Front shell of a drone's body, 100 a year. Aircraft axes in mm: x right, y forward, z up.

- Rear shell: joint at y 100, 120 wide, z −105 to 40, skin 1.4.
- Front end: 52 round at y 310, centred on z −48. A 48 × 4 motor plate fits there, four M3 on 20 radius; 40 N forward, 1.05 N·m. A motor 50 across and 46 long sits behind it, and a 14 mm hub turns through.
- Battery 68 × 133 × 75 with a head 44 × 56 × 18 on top, 1.42 kg, centred y 187.5 (head y 199.5), held by a 20 mm strap at y 196 on a 2 mm tray (underside z −84, y 90 to 252), 3 g.
- Avionics tray: underside z −26, ends y 99.
- Top hatch: y 106 to 272, above z −16; M3 at x 0, y 112 and 265.
- Belly hatch: 84 wide to y 170, 56 at y 257; M3 at x ±35, y 150 and x 0, y 250.
- Landing pads: x ±24, y 170, 110 N each.

Motor and battery need cooling air. −20 to 60 °C.

A double-curved shell with ledges, rails and a floor inside would need a costly split mould at 100 a year, so I sinter it in PA12 with a 1.4 mm skin.

The motor plate enters from behind into a 48.3 mm bore and bears on a 2.5 mm lip. Thrust presses it there, and the four screws share the torque: 1.05 / (4 × 0.020) = 13 N each. The lip's 33 mm hole clears the hub.

Three-millimetre stops stand 0.5 mm off each end of the battery. At the rear a plain bar is too weak for 3 g: it is 6.6 mm high and spans 114 mm between the sides, and the battery's corners press on it with 21 N each, 23 mm from its ends. That makes 21 × 23 / (6.6 × 3² / 6) = 49 MPa, where sintered PA12 breaks at about 48 and sooner at 60 °C. I don't count on the strap's grip, so behind each corner the stop thickens to a bracket of 8 mm, from 28 mm off the centre out to the side: 21 × 23 / (6.6 × 8² / 6) = 7 MPa. Each bracket has a foot on the rail, 0.5 mm beside the 92 mm wide tray, which keeps it from turning and bending the thin bar between them. The tray slides in under the stop with 0.4 mm to spare. The belly hatch leaves the bottom open, so a 3 mm cross floor at y 170 carries the landing pads' load into the sides. Both hatches rest on 5 mm ledges, with lugs for threaded inserts.

Two 22 × 9 slots at y 289 let air fall on the motor, and a 30 × 4 slot in each side vents the bay. A 10 mm lap glues into the rear shell.

The part in FreeCAD (millimetres):

```python
"""Pod nose."""

import math

import FreeCAD as App
import Part
from FreeCAD import Vector

BOND = 0.1  # glue line
INSERT_D, INSERT_L = 4, 4  # brass inserts M3
CLEAR_M3 = 3.4
RIB = 1.5
LAP = 10
POD = ((-202, 54, -86, 24, -33, 3.5, 4.5), (-160, 58, -93, 32, -33, 4, 5), (-110, 60, -100, 38, -33, 4, 5), (-50, 60, -105, 40, -33, 4, 5),
       (100, 60, -105, 40, -33, 4, 5), (158, 58, -104, 34, -36, 3.4, 4.6), (204, 54, -101, 25, -40, 3, 4), (250, 46, -95, 12, -44, 2.7, 3.4),
       (286, 35, -85, -6, -47, 2.3, 2.6), (310, 26, -74, -22, -48, 2, 2))
POD_SPLIT = 100
POD_FRONT = POD[-1][0]
NOSE_Z = POD[-1][4]
WALL, LEDGE = 1.4, 5
BATTERY_HATCH, BATTERY_SILL = (106, 272), -16
BELLY_HATCH = ((42, -74), (42, 170), (28, 257))
HATCH_SCREWS = {"battery": (1, 3, ((0, 112), (0, 265))),  # side, depth of the seat, places
                "belly": (-1, 2, ((0, -67), (35, 70), (-35, 70), (35, 150), (-35, 150), (0, 250)))}
HATCH_SEAT = 2  # under a screw's head
MOTOR_INLET_Y = 289
VENT_Y = 135
VENT_Z = -24
PAD_X = 24
PAD_YS = (-45, 170)
PAD_D = 16
FLOOR_T = 3
FRAME_T = 2
FIREWALL_D, FIREWALL_T, FIREWALL_BOLT_R, NOSE_LIP, NOSE_HOLE = 48, 4, 20, 2.5, 33  # thrust presses the firewall on the nose's lip
LOW_TRAY_Z, HIGH_TRAY_Z, LOW_RAIL, HIGH_RAIL = -84, -26, 35, 40  # trays and what they carry
BATTERY, BATTERY_Y, STRAP_Y, STRAP_W = (68, 133, 75), 187.5, 196, 20  # three rows of six upright cells; here they balance the aircraft at 28% of its mean chord
CRUISE_CLOCK = -40
X, Y, Z = Vector(1, 0, 0), Vector(0, 1, 0), Vector(0, 0, 1)


def boss(d, start, along, length):
    return Part.makeCylinder(d / 2, length, start, along)


def lead_in(d, mouth, along, size=0.5):
    return Part.makeCone(d / 2 + size, d / 2 - size, 2 * size, mouth, along)


def block(xs, ys, zs):
    return Part.makeBox(abs(xs[1] - xs[0]), abs(ys[1] - ys[0]), abs(zs[1] - zs[0]), Vector(min(xs), min(ys), min(zs)))


def row_at(rows, y):
    """The row at y, on curves that pass through the given rows and never overshoot them."""
    rates = [[(v - u) / (b[0] - a[0]) for u, v in zip(a, b)] for a, b in zip(rows, rows[1:])]
    slopes = [rates[0], *([2 * p * q / (p + q) if p * q > 0 else 0 for p, q in zip(a, b)] for a, b in zip(rates, rates[1:])), rates[-1]]
    k = min(max(sum(r[0] <= y for r in rows) - 1, 0), len(rows) - 2)
    h = rows[k + 1][0] - rows[k][0]
    t = (y - rows[k][0]) / h
    return [(1 + 2 * t) * (1 - t) ** 2 * a + t * (1 - t) ** 2 * h * p + t * t * (3 - 2 * t) * b + t * t * (t - 1) * h * q
            for a, b, p, q in zip(rows[k], rows[k + 1], slopes[k], slopes[k + 1])]


def spline(points, start, end):
    """A smooth cubic that passes the points at parameters 0, 1, 2..., with the given derivatives at its ends."""
    n = len(points) - 1
    weights, terms = [0], [start]
    for i in range(1, n):
        pivot = 4 - weights[-1]
        terms.append(((points[i + 1] - points[i - 1]) * 3 - terms[-1]) * (1 / pivot))
        weights.append(1 / pivot)
    slopes = [end] * (n + 1)
    for i in range(n - 1, -1, -1):
        slopes[i] = terms[i] - slopes[i + 1] * weights[i]
    poles = [points[0], points[0] + start * (1 / 3)]
    for i in range(1, n):
        poles.append(points[i] * 2 - points[i + 1] + (slopes[i] * 2 + slopes[i + 1]) * (1 / 3))
    poles += [points[-1] - end * (1 / 3), points[-1]]
    curve = Part.BSplineCurve()
    curve.buildFromPolesMultsKnots(poles, [4] + [1] * (n - 1) + [4], [float(k) for k in range(n + 1)], False, 3)
    return curve.toShape()


def pod_section(y, inset):
    row, ahead = row_at(POD, y), row_at(POD, y + 1)
    half, belly, back = [row[i] + way * inset * math.hypot(1, ahead[i] - row[i]) for i, way in ((1, -1), (2, 1), (3, -1))]
    edges = []
    for high, power in ((back - row[4], row[5]), (belly - row[4], row[6])):
        fine = []
        for k in range(121):
            c, s = math.cos(k * math.pi / 120), abs(math.sin(k * math.pi / 120))
            r = (abs(c) ** power + s ** power) ** (1 / power)
            fine.append(Vector(half * c / r, y, row[4] + high * s / r))
        run = [0]
        for a, b in zip(fine, fine[1:]):
            run.append(run[-1] + (b - a).Length)
        points = [fine[0]]
        for k in range(1, 14):
            s = run[-1] * k / 14
            i = sum(r <= s for r in run) - 1
            points.append(fine[i] + (fine[i + 1] - fine[i]) * ((s - run[i]) / (run[i + 1] - run[i])))
        points.append(fine[-1])
        start, end = [Z * math.copysign(run[-1] / 14, way * high) for way in (1, -1)]
        edges.append(spline(points, start, end))
    return Part.Wire(edges)


def pod(inset, count=24):
    """The pod's body, or the room inset from it, which runs past both ends."""
    first, last = POD[0][0] - inset / 2, POD[-1][0] + inset / 2
    sections = [pod_section(first + (last - first) * k / (count - 1), inset) for k in range(count)]
    return Part.makeLoft(sections, True, False, False, 8)


def pod_z(x, y, side):
    """Height of the back (1) or the belly (-1)."""
    _, half, belly, back, mid, above, below = row_at(POD, y)
    high, power = (back - mid, above) if side > 0 else (belly - mid, below)
    return mid + high * (1 - abs(x / half) ** power) ** (1 / power)


def hatch_seats(*hatches):
    """Where the hatch screws' heads bear, each with its way outward."""
    return [(Vector(x, y, round(pod_z(x, y, side) - side * depth, 1)), Z * side)
            for side, depth, places in map(HATCH_SCREWS.get, hatches) for x, y in places]


def rounded(corners, radii, grow):
    """A polygon with rounded corners, then grown by an offset."""
    arcs = []
    for i, (corner, radius) in enumerate(zip(corners, radii)):
        u = (corners[i - 1] - corner).normalize()
        v = (corners[(i + 1) % len(corners)] - corner).normalize()
        half = u.getAngle(v) / 2
        inward = (u + v).normalize()
        centre = corner + inward * (radius / math.sin(half))
        reach = radius / math.tan(half)
        scale = (radius + grow) / radius
        arcs.append([centre + (p - centre) * scale for p in (corner + u * reach, centre - inward * radius, corner + v * reach)])
    edges = []
    for arc, following in zip(arcs, arcs[1:] + arcs[:1]):
        edges.append(Part.Arc(*arc).toShape())
        edges.append(Part.LineSegment(arc[2], following[0]).toShape())
    return Part.Wire(edges)


def hatch_outline(name, grow):
    """A prism through the skin, grow larger than that hatch's rebate."""
    if name == "battery":
        (rear, front), low, high = BATTERY_HATCH, BATTERY_SILL, BATTERY_SILL + 100
        corners = [Vector(-70, y, z) for y, z in ((rear, low), (front, low), (front, high), (rear, high))]
        return Part.Face(rounded(corners, [10] * 4, grow)).extrude(X * 140)
    plan = [*BELLY_HATCH, *[(-x, y) for x, y in BELLY_HATCH[::-1]]]
    radii = (12, 300, 12, 12, 300, 12)
    low = [Vector(x, y, -120) for x, y in plan]
    if grow > 0:  # the ledge's back leans, to meet the round bilge squarely
        high = [p + Z * 40 for p in low]
        lean = 40 * math.tan(math.radians(20))
        return Part.makeLoft([rounded(low, radii, grow + 12), rounded(high, radii, grow + 12 - lean)], True, True)
    return Part.Face(rounded(low, radii, grow)).extrude(Z * 40)


def slot(centre, along, across):
    """A slot's face; along reaches to the centre of an end, across to a side."""
    tip = Vector(along).normalize() * across.Length
    a, b = centre + along, centre - along
    return Part.Face(Part.Wire([
        Part.Arc(a - across, a + tip, a + across).toShape(),
        Part.LineSegment(a + across, b + across).toShape(),
        Part.Arc(b + across, b - tip, b - across).toShape(),
        Part.LineSegment(b - across, a - across).toShape(),
    ]))


BELLY_PADS = [Vector(x, y, round(pod_z(x, y, -1) - 0.5, 1)) for y in PAD_YS for x in (PAD_X, -PAD_X)]
FIREWALL_SEATS = []
for k in range(4):
    angle = math.radians(CRUISE_CLOCK + 45 + 90 * k)
    FIREWALL_SEATS.append(Vector(FIREWALL_BOLT_R * math.cos(angle), POD_FRONT, NOSE_Z - FIREWALL_BOLT_R * math.sin(angle)))


def rails(ys, top, inner):
    return [block((side * inner, side * 70), ys, (top - RIB, top)) for side in (1, -1)]


def cross_floor(pads, top):
    """Spans the belly hatch's opening over a pair of landing pads, and leads their load into the pod's sides."""
    y = pads[0].y
    floor = block((-70, 70), (y - FLOOR_T / 2, y + FLOOR_T / 2), (-120, top))
    for pad in pads:
        floor = floor.fuse(boss(PAD_D, pad, Z, 5))
    return floor.cut(boss(8, Vector(0, y - FLOOR_T, LOW_TRAY_Z - 9), Y, 2 * FLOOR_T))  # cooling air


shoulder = POD_FRONT - NOSE_LIP
hatches = ("battery", "belly")
seats = [(p, way) for p, way in hatch_seats(*hatches) if POD_SPLIT < p.y < POD_FRONT + 1]

# body, with the lap that enters the next length of the pod
body = pod(0).common(block((-80, 80), (POD_SPLIT, POD_FRONT + 1), (-120, 60)))
lap = pod(WALL + 0.15).common(block((-80, 80), (POD_SPLIT - LAP, POD_SPLIT + 1), (LOW_TRAY_Z - 4, 60)))
body = body.fuse(lap).removeSplitter()

# room inside the skin, with a ledge around each hatch
room = pod(WALL)
for name in hatches:
    room = room.cut(hatch_outline(name, 2.5))
room = room.fuse(pod(2 * WALL + BOND))
for name in hatches:
    room = room.fuse(hatch_outline(name, -LEDGE))

# what stands in the room
fittings = [boss(12, p + way * 5, way * -1, 5 + HATCH_SEAT + INSERT_L + 1) for p, way in seats]  # screw lugs
hoop = block((-80, 80), (POD_SPLIT - LAP - 1, POD_SPLIT + 3), (-120, 60))
hoop = hoop.cut(hatch_outline("belly", -LEDGE)).cut(pod(2 * WALL + 0.4))
fittings.append(hoop)
fittings += rails((POD_SPLIT + 1, STRAP_Y + STRAP_W), LOW_TRAY_Z, LOW_RAIL)
fittings += rails((POD_SPLIT - LAP - 1, POD_SPLIT + 2), HIGH_TRAY_Z, HIGH_RAIL)
fittings.append(cross_floor(BELLY_PADS[2:], LOW_TRAY_Z))
rear, heights = BATTERY_Y - BATTERY[1] / 2, (LOW_TRAY_Z + FRAME_T + 0.4, LOW_TRAY_Z + 9)
stops = []  # the battery's end stops
for end in (1, -1):
    stops.append(block((-60, 60), [BATTERY_Y + end * (BATTERY[1] / 2 + gap) for gap in (0.5, 3.5)], heights))
for side in (1, -1):  # brackets behind the battery's rear corners, with feet on the rails beside the tray
    stops.append(block((side * (BATTERY[0] / 2 - 6), side * 60), (rear - 8.5, rear - 0.5), heights))
    stops.append(block((side * (LOW_RAIL + 11.5), side * 60), (rear - 8.5, rear - 0.5), (LOW_TRAY_Z - 1, LOW_TRAY_Z + 9)))
fittings.append(stops[0].multiFuse(stops[1:]).removeSplitter())
fittings.append(block((-40, 40), (shoulder - FIREWALL_T, POD_FRONT + 5), (NOSE_Z - 40, NOSE_Z + 40)))  # firewall's seat and lip
for fitting in fittings:
    room = room.cut(fitting)

nose = body.cut(room)

# rebates
skin_room = pod(WALL + BOND)
for name in hatches:
    nose = nose.cut(hatch_outline(name, 0).cut(skin_room))

for p, way in seats:
    nose = nose.cut(boss(9.6, p - way * HATCH_SEAT, way, 10))
    nose = nose.cut(boss(INSERT_D, p, way * -1, HATCH_SEAT + INSERT_L + 1.5))

nose = nose.cut(boss(FIREWALL_D + 0.3, Vector(0, shoulder, NOSE_Z), Y * -1, FIREWALL_T))
nose = nose.cut(lead_in(FIREWALL_D + 0.3, Vector(0, shoulder - FIREWALL_T, NOSE_Z), Y))
nose = nose.cut(boss(NOSE_HOLE, Vector(0, shoulder, NOSE_Z), Y, NOSE_LIP))
for seat in FIREWALL_SEATS:
    nose = nose.cut(boss(CLEAR_M3, seat, Y * -1, NOSE_LIP))

for x in (-10, 10):  # ram air falls on the motor's bell
    inlet = slot(Vector(x, MOTOR_INLET_Y, NOSE_Z + 20), Y * ((22 - 9) / 2), X * (-9 / 2))
    nose = nose.cut(inlet.extrude(Z * 40))

vents = slot(Vector(-70, VENT_Y, VENT_Z), Y * ((30 - 4) / 2), Z * (4 / 2))  # side vents
nose = nose.cut(vents.extrude(X * 140))

result = nose.removeSplitter()
Part.show(result)
```
